- Side member of the welded deck frame on a tracked soil rig of up to 500 kg; left and right are alike. 200 a year.
- Datum: the rail's front end. The frame is 1,470 long.
- Cross members, 32 mm wide, butt against its inner face with their centres at 16, 1,020 and 1,454.
- A 3 mm deck plate is welded on top.
- Crane eyes, 10 mm plate, are welded to the outer face at 135 and 1,335. If only two of the four slings draw tight, each eye lifts 2.5 kN.
- Lugs that lock the folding jacks are welded underneath, 23 from each end. Each takes 0.9 kN lengthwise, 43 below the rail's middle.
- A 2 mm steel cap, 25.8 square, is welded flush into each end. The lowered jack's leg stands right against that end.
- Stands in rain and mud.

Everything here is welded to flat faces, so a square tube suits better than a round one or an open channel. I take 32 x 32 x 3 mm in S235, sawn square to 1,470 mm with no holes.

The front crane eye decides the section. It sits 119 mm from the front cross member and 885 mm from the next: 2.5 kN x 119 x 885 / 1,004 gives 262 N m. The tube's section modulus is 2,740 mm³, so the stress is 96 MPa, about two fifths of yield, before the deck plate helps. The jack lug adds only 0.9 x 43 = 39 N m, at the rail's end.

A 3 mm wall also takes a fillet weld from the 10 mm eyes without burning through. The plain cut ends are left open for the caps, which go 0.1 mm clear all round into the 26 mm bore and are welded in with the rest of the frame, all round against rain. That weld is ground flush, as a proud bead would push the jack's leg out and keep its lock pin from entering. Only then is the rail powder coated with the finished frame.

The part in build123d (millimetres):

```python
"""Outer rail."""

from functools import cache
from build123d import *

CUT = Mode.SUBTRACT
DECK_TUBE = 32
DECK_WALL = 3
DECK_Y = (-404, 1066)


def box_of(u0, u1, v0, v1, radius=0):
    return [(u0, v0, radius), (u1, v0, radius), (u1, v1, radius), (u0, v1, radius)]


def prism(outline, depth, plane=Plane.XY, mode=Mode.ADD):
    """Extrudes a polygon; a third number at a corner is its radius."""
    with BuildSketch(plane) as sketch:
        Polygon(*[p[:2] for p in outline], align=None)
        for u, v, *radius in outline:
            if radius and radius[0]:
                fillet(sketch.vertices().sort_by_distance((u, v, 0))[0], radius[0])
    extrude(sketch.sketch, depth, dir=plane.z_dir, mode=mode)


def block(x0, x1, y0, y1, z0, z1, radius=0, mode=Mode.ADD):
    prism(box_of(x0, x1, y0, y1, radius), z1 - z0, Plane.XY.offset(z0), mode)


def box_tube(width, height, wall, length):
    block(-width / 2, width / 2, -height / 2, height / 2, 0, length, 2 * wall)
    block(wall - width / 2, width / 2 - wall, wall - height / 2, height / 2 - wall, 0, length, wall, CUT)


@cache
def make_tube(width, height, wall, length):
    with BuildPart() as p:
        box_tube(width, height, wall, length)
    return p.part


result = make_tube(DECK_TUBE, DECK_TUBE, DECK_WALL, DECK_Y[1] - DECK_Y[0])
```
